Design the holder for the left battery of a walking robot that falls often. The battery must come out by hand, without tools.

Datum: hip axis on the robot's centreline, x forward, y left, z up. The pack is 23 × 30 × 60 mm, weighs 80 g and stands upright, centred at x −7, y 41, z 137. The head sweeps close above it, so it has to tip outward rather than lift straight out. The head is a hollow dome over the pack's top: when it is level, its rim hangs beside the pack at about z 141, 24 mm outside it. It can lean 12° to the right and nod 20° forward, which lifts the rim there to about z 175. A 10 mm hook-and-loop strap goes round at z 148.

The battery's socket, 5.2 × 10.2 mm in plan, stands upright at x 11.4, y 43, with its lower end at z 131. Its wires leave downward.

The holder is fixed to the front face of an upright plate at x −21. M3 screws come through from behind at y 22 and 32, z 100. We build five robots a year.

The way out decides the shape. The outer wall is only 10 mm high, with a round finger notch, so the pack tips out sideways. The head must first be leant to the right and nodded forward; if it is level, the pack strikes it after about 20°. The front and inner walls rise 47 mm above the floor. The strap runs round the outside of these two and presses the pack into their corner. The rear wall and the outer corners stop at z 138, below the strap, so there it bears on the pack itself. Play is 0.5 mm a side and the walls are 2 mm.

A sleeve on the front wall takes the socket. A ledge under it leaves a smaller opening for the wires and takes the push when the plug goes in. The socket is glued into the sleeve, which holds it when the plug is pulled out.

Below the floor a lug 9 mm thick lies against the plate, with two M3 inserts, so the screws need no nuts. I print it in PLA on the face that meets the plate, which leaves that face flat.

The part in build123d (millimetres):

```python
"""Left pack holder. The left one. The pack stands upright, clear of the head in every pose, and tips out over the low outer wall. A sleeve in front holds its socket."""

from build123d import *

POCKET_PLAY = 0.25  # on each side of the socket in its sleeve, enough for the print's shrinkage
INSERT_D = 4
INSERT_DEPTH = 7.5
LEAD_IN = 0.3
TRUNK_X = -21
HOLDER_SCREWS = [(22, 100), (32, 100)]
LUG_T = 9
PACK, PACK_AT, PACK_PLAY, HOLDER_WALL, HOLDER_LOW, HOLDER_HIGH, STRAP_Z, STRAP_W = (23, 30, 60), (-7, 41, 137), 0.5, 2, 10, 47, 148, 10
PACK_PLUG, PACK_PLUG_AT, SLEEVE_H, SLEEVE_WALL = (5.2, 10.2, 24), (11.4, 43, 131), 8, 1.6  # an XT30 pair in front of each pack
CUT = Mode.SUBTRACT


def block(x, y, z, mode=Mode.ADD):
    """A box between the given pairs of limits."""
    with Locations((min(x), min(y), min(z))):
        Box(abs(x[1] - x[0]), abs(y[1] - y[0]), abs(z[1] - z[0]), align=Align.MIN, mode=mode)


def rod(at, along, d, length, mode=Mode.ADD):
    with Locations(Plane(at, z_dir=along)):
        Cylinder(d / 2, length, align=(Align.CENTER, Align.CENTER, Align.MIN), mode=mode)


def bore(at, along, d, depth):
    rod(at, along, d, depth, CUT)


def outline(plane, points, radius=0):
    with BuildSketch(plane) as s:
        Polygon(*points, align=None)
        if radius:
            fillet(s.vertices(), radius)
    return s.sketch


def led_bore(at, along, d, depth):
    """A bore with a lead-in chamfer at its mouth."""
    bore(at, along, d, depth)
    with Locations(Plane(at, z_dir=along)):
        Cone(d / 2 + LEAD_IN, d / 2 - LEAD_IN, 2 * LEAD_IN, align=(Align.CENTER, Align.CENTER, Align.MIN), mode=CUT)


(x0, x1), (y0, y1) = [(PACK_AT[k] - PACK[k] / 2 - PACK_PLAY, PACK_AT[k] + PACK[k] / 2 + PACK_PLAY) for k in (0, 1)]
floor, wall, (x, y, z) = PACK_AT[2] - PACK[2] / 2, HOLDER_WALL, PACK_PLUG_AT
with BuildPart() as p:
    block((x0 - wall, x1 + wall), (y0 - wall, y1 + wall), (floor - wall, floor + HOLDER_HIGH))
    block((x0, x1), (y0, y1), (floor, floor + PACK[2]), CUT)
    block((x0 - wall, x0 + PACK_PLAY + 2), (0, y1 + wall), (STRAP_Z - STRAP_W, floor + PACK[2]), CUT)
    block((x0 - wall, x1 + wall), (y1 - PACK_PLAY - 2, y1 + wall), (STRAP_Z - STRAP_W, floor + PACK[2]), CUT)
    block((x0, x1), (y1, y1 + wall), (floor + HOLDER_LOW, floor + PACK[2]), CUT)
    bore((PACK_AT[0], y1, floor + HOLDER_LOW + 2), (0, 1, 0), 2 * HOLDER_LOW, wall)
    extrude(outline(Plane.YZ.offset(x1), [(y0 + 4, floor + 4), (y1 - 4, floor + 4), (y1 - 4, z - 4), (y0 + 4, z - 4)], 3), wall, dir=(1, 0, 0), mode=CUT)
    with BuildSketch(Plane.XY.offset(z - wall)):
        with Locations((x, y)):
            Rectangle(PACK_PLUG[0] + 2 * (SLEEVE_WALL + POCKET_PLAY), PACK_PLUG[1] + 2 * (SLEEVE_WALL + POCKET_PLAY))
    extrude(amount=SLEEVE_H + wall)
    for grow, low in ((POCKET_PLAY, z), (-0.8, z - wall)):  # the socket stands on a ledge
        half = PACK_PLUG[0] / 2 + grow, PACK_PLUG[1] / 2 + grow
        block((x - half[0], x + half[0]), (y - half[1], y + half[1]), (low, z + SLEEVE_H), CUT)
    block((TRUNK_X, TRUNK_X + LUG_T), (HOLDER_SCREWS[0][0] - 4.5, HOLDER_SCREWS[1][0] + 4.5), (HOLDER_SCREWS[0][1] - 4, floor - wall))
    for y, z in HOLDER_SCREWS:
        led_bore((TRUNK_X, y, z), (1, 0, 0), INSERT_D, INSERT_DEPTH)

result = p.part
```
